- Lies between a quadcopter's roof plate and its battery. It stops the pack from sliding, and keeps screw heads from pressing into the pack's soft skin.
- Datum: centre of the pack, x to the tail.
- Pack 76 x 35 x 30 mm, 165 g, held down by a strap. At full thrust it presses with about 5 N.
- Screw heads under the pack at (-27, ±16), 5.7 mm across and 1.65 mm high.
- The strap comes up through the roof in slots that begin 12.9 mm each side of the middle line.
- The pack is changed after every flight, and the part must stay on the roof.
- Above the pack there is height to spare, but hardly any mass.
- Dry use, 0 to 35 °C; 500 a year, no moulds.

Grip and a little give point to rubber. EPDM sheet, 4 mm thick, holds the pack 2.35 mm above the screw heads, so the rubber can compress and the pack still doesn't touch them.

The pad is 70 x 24 mm. Its length supports nearly the whole pack. Its width stays 0.9 mm inside the strap slots and 1.15 mm inside the screw heads, so it lies flat on the plate.

The middle does little work, so a 56 x 12 mm window is cut out. That saves about 3 g and leaves a frame 6 to 7 mm wide, which still gives about 1,000 mm² of contact. Under 5 N that is only 0.005 MPa.

The corners have 3 mm radii. A laser cuts the shape from sheet without a die, and the flat underside is glued to the roof, so it stays there when the pack is changed.

The model, in CadQuery:

```python
"""Battery pad. Non-slip sheet that lifts the pack off the top plate's screw heads"""

import cadquery as cq

GRIP_PAD = (70, 24, 4)
PAD_WINDOW = (56, 12)

pad = cq.Workplane("XY").box(*GRIP_PAD, centered=(True, True, False)).edges("|Z").fillet(3)
window = (
    cq.Workplane("XY")
    .box(*PAD_WINDOW, GRIP_PAD[2], centered=(True, True, False))
    .edges("|Z")
    .fillet(3)
)

result = pad.cut(window)
```
